The front cross-member of a small tractor's welded frame closes the ends of two side rails and carries the front of a removable 22 kg body. The rails are 4 mm thick, with outer faces 224 mm each side of the centre line, and run from 100 to 186 mm above the floor; a 10 mm floor plate butts against the back of the member, from 100 to 110 mm up. The body's flat flange lies on the front face and is held by M6 screws 158 mm above the floor, 70 and 208 mm each side of centre. The member stands about 680 mm ahead of the rear axle, and the castors, which touch the floor 560 mm ahead of that axle, keep only about 45 N at the hardest pull, so weight here is welcome. Used indoors; 150 a year.

The plate has to join, hold four screws and be heavy. A plain rectangle of S235, laser-cut and MIG-welded to the rails and floor plate, does all three.

It is 448 mm wide and 86 mm high, which covers both rail ends exactly and leaves the flange a flat face. The four holes are left out of the laser cutting, then drilled 5 mm and tapped M6 after welding, so heat doesn't spoil their pitch.

Strength would allow a thinner plate. I take 10 mm for the weight: 448 × 86 × 10 mm is 3.0 kg. At 4 mm it would be 1.2 kg, and the missing 1.8 kg, 680 mm ahead of the rear axle, would take about 22 N off the castors. That is nearly half of what they keep at the hardest pull. For the same reason there are no lightening holes.

The model, in CadQuery:

```python
"""Nose plate. X runs rearward from the face of the tractor's bumper, with the rear axle at 822; Y is measured from the centre line, Z up from the floor."""

import cadquery as cq

SKIN = 2  # thickness of the body's flange, which lies on the front face
THROAT_X = 135
FRAME_HALF = 224
THICK_T = 10  # the plate's weight helps to hold the nose down against the pull
FRAME_X = THROAT_X + SKIN
FRAME_Z = 100  # lower edge, level with the underside of rails and floor plate
FRAME_FRONT_Z = 186
NOSE_SCREWS = [(y, 158) for y in (-208, -70, 70, 208)]


def across(x):
    """A workplane across the vehicle: its X is the vehicle's Y, its Y is up, and it faces aft."""
    return cq.Workplane("YZ", origin=(x, 0, 0))


plate = (
    across(FRAME_X)
    .center(0, (FRAME_Z + FRAME_FRONT_Z) / 2)
    .rect(2 * FRAME_HALF, FRAME_FRONT_Z - FRAME_Z)
    .extrude(THICK_T)
)
screw_holes = across(FRAME_X).pushPoints(NOSE_SCREWS).circle(3).extrude(THICK_T)

result = plate.cut(screw_holes)
```
